Couple an 850 nm laser and a photodiode, lying flat on a circuit board, to two level fibres with 50 µm cores. The datum is the board's face and the midpoint between the two dies, which are 0.25 mm square, 0.15 high and at ±0.8 to the sides. A chip 0.2 high starts 0.3 in front of the datum; with its wires and lands it reaches 3.15 forward and ±1.95 to the sides, and needs cover from dust. The fibres end 3 mm behind the datum and 2.3 above the board, also at ±0.8, in a ferrule with two 1 mm holes at ±2.3 on the same level. Free room is 9 mm wide and 4.5 high. The dies run at about 80 °C; 200,000 a year.

One clear moulding can hold the lenses, the mirror and the ferrule's location, so all of them are aligned in a single step. PPSU is clear and stands the heat.

Light enters through a lens of 0.3 mm radius. At an index of 1.64 it focuses at 0.3/0.64 = 0.47 mm, so the lens stands that far above the die. A 45° face turns the light by total reflection, which starts at 37.6°, so it needs no coating. A second lens, set 0.47 mm inside the rear face, focuses on the fibre.

Underneath, a vault 5 mm square and 0.75 high clears dies, chip and wires. Its rim is glued to the board and shuts out dust.

Two pegs of 0.998 mm enter the ferrule's holes with 2 µm of play; their 0.15 mm chamfers lead them in. In the mould, the cavity forms the mirror, the core the lower lenses, and a slide the pegs and rear lenses.

The model, in OpenSCAD:

```openscad
// Lens block, over the dies. The origin is on the board's face, midway between them. Light rises through a lens, turns at the 45 degree mirror and leaves by a second lens.

$fn = 96;
eps = 0.01;

DRAFT_OUT = 1;
DRAFT_IN = 2.5;
DIE_Y = 0.8;
DIE_H = 0.15;
LENS_X = [-3, 2.4];
LENS_HALF = 3.6;
LENS_H = 3.5;
BEAM_Z = 2.3;
VAULT_X = [-1.3, 3.7];  // the room over dies and wires
VAULT_HALF = 2.5;
VAULT_WALL = 1;
LENS_R = 0.3;
LENS_SAG = 0.13;
FOCUS = 0.47;  // focus = radius / (1.64 - 1)
PEG_Y = 2.3;  // pitch and play of an MT ferrule's pins
PEG_D = 1;
PEG_L = 1.5;
PEG_PLAY = 0.002;
PEG_LEAD = 0.15;

// A drafted pocket or pad with round corners, at full size on z = 0; coved: round at the top too.
// below: how far the drafted sides run on under z = 0.
module block(x0, x1, half, height, draft = DRAFT_IN, r = 0.4, coved = false, below = 0) {
    t = tan(draft);
    inset = (height - r) * t + r / cos(draft);
    hull()
        for (sx = [-1, 1], sy = [-1, 1]) {
            x = sx < 0 ? x0 : x1;
            y = sy * half;
            multmatrix([
                [1, 0, -sx * t, x - sx * r],
                [0, 1, -sy * t, y - sy * r],
                [0, 0, 1, 0],
                [0, 0, 0, 1]
            ])
                translate([0, 0, -below])
                    cylinder(r = r, h = below + height - (coved ? r : 0));
            if (coved)
                translate([x - sx * inset, y - sy * inset, height - r])
                    sphere(r);
        }
}

// A side outline (x, z), run across the plug.
module across(points, half) {
    rotate([90, 0, 0])
        linear_extrude(2 * half, center = true)
            polygon(points);
}

rear = LENS_X[0];
front = LENS_X[1];
roof = DIE_H + FOCUS + LENS_SAG;

module body() {
    difference() {
        union() {
            block(rear - 1, front, LENS_HALF, LENS_H, draft = DRAFT_OUT);
            block(rear - 1, VAULT_X[1] + VAULT_WALL, LENS_HALF, roof + VAULT_WALL, draft = DRAFT_OUT);
        }
        translate([rear - 2, -LENS_HALF - 1, -1])
            cube([2, 2 * LENS_HALF + 2, LENS_H + 2]);
    }
}

module window() {
    r = 0.3;
    translate([rear - eps, 0, BEAM_Z])
        rotate([90, 0, 90])
            linear_extrude(FOCUS + LENS_SAG + eps)
                offset(r)
                    square([2.8 - 2 * r, 1.2 - 2 * r], center = true);
}

module lenses() {
    for (p = [[0, DIE_H + FOCUS + LENS_R], [rear + FOCUS + LENS_R, BEAM_Z]], y = [-DIE_Y, DIE_Y])
        translate([p[0], y, p[1]])
            sphere(LENS_R);
}

module pegs() {
    d = PEG_D - PEG_PLAY;
    for (y = [-PEG_Y, PEG_Y])
        translate([rear + eps, y, BEAM_Z])
            rotate([0, -90, 0])
                hull() {
                    cylinder(d = d, h = PEG_L - PEG_LEAD + eps);
                    cylinder(d = d - 2 * PEG_LEAD, h = PEG_L + eps);
                }
}

union() {
    difference() {
        body();
        block(VAULT_X[0], VAULT_X[1], VAULT_HALF, roof, r = 0.3, coved = true, below = eps);
        across([
            [BEAM_Z - LENS_H, LENS_H], [0.3, BEAM_Z - 0.3], [1.2, BEAM_Z - 0.3], [1.3, LENS_H],
            [1.3, LENS_H + eps], [BEAM_Z - LENS_H, LENS_H + eps]
        ], 2);  // mirror
        window();
    }
    lenses();
    pegs();
}
```
